A push rod drives the wheels at each fork's tip on our pallet truck, and a bell crank pushes the rod. This pin joins the two.

Along the pin, from the middle:

- the rod's eye, 25 mm wide, bored 24.95 mm;
- the crank's two plates, from 13.7 to 39.1 mm on each side, each with a PTFE-lined bush 25 mm long, flush with the outer face, 25.01 mm bore as fitted;
- steel cheeks at 40.1 mm on each side, which cover at least half of each end at every lift height once the truck is built.

The rod pushes with 37 kN as a full load is picked up. The crank swings through 48° on every lift, and should turn in its bushes and not in the eye. The pin must not work its way out, though nobody can reach it to check. Dry, indoor use. Two per truck, 600 a year.

The cheeks already shut the pin in, so it needs no grooves, clips or head: a plain pin 78.2 mm long, flush with the crank's plates. If it ever crept, it would meet a cheek after 1 mm, still deep in both bushes.

At 24.98 mm it is 0.03 tight in the eye and 0.03 free in the bushes, so the movement stays where the lining is. One diameter serves both fits, and the bar can be ground centreless from end to end. A 1 mm chamfer at each end leads it in.

Each bush bears 18.5 kN / (25 x 25) = 30 MPa. Between eye and bushes the pin bends: 18.5 kN x 20.4 mm on 1,530 mm³ is about 247 MPa. That is beyond mild steel's yield, so the pin is 42CrMo4 bright bar.

CAD program (OpenSCAD, mm):

```openscad
// Crank pin.

$fn = 96;

T25 = 25.4;
SIDE_PLAY = 1;
PIN = 25;
PIN_UNDER = 0.02;
LEVER_IN = T25 / 2 + SIDE_PLAY;
KNEE_GRIP = 2 * (LEVER_IN + T25);
CHAMFER = 1;

module plain_pin(diameter, length) {
    r = diameter / 2;
    rotate_extrude()
        polygon([
            [0, -length / 2],
            [r - CHAMFER, -length / 2],
            [r, -length / 2 + CHAMFER],
            [r, length / 2 - CHAMFER],
            [r - CHAMFER, length / 2],
            [0, length / 2]
        ]);
}

plain_pin(PIN - PIN_UNDER, KNEE_GRIP);  // free in its bushes, tight in the eye bolt, and shut in by the cheeks
```
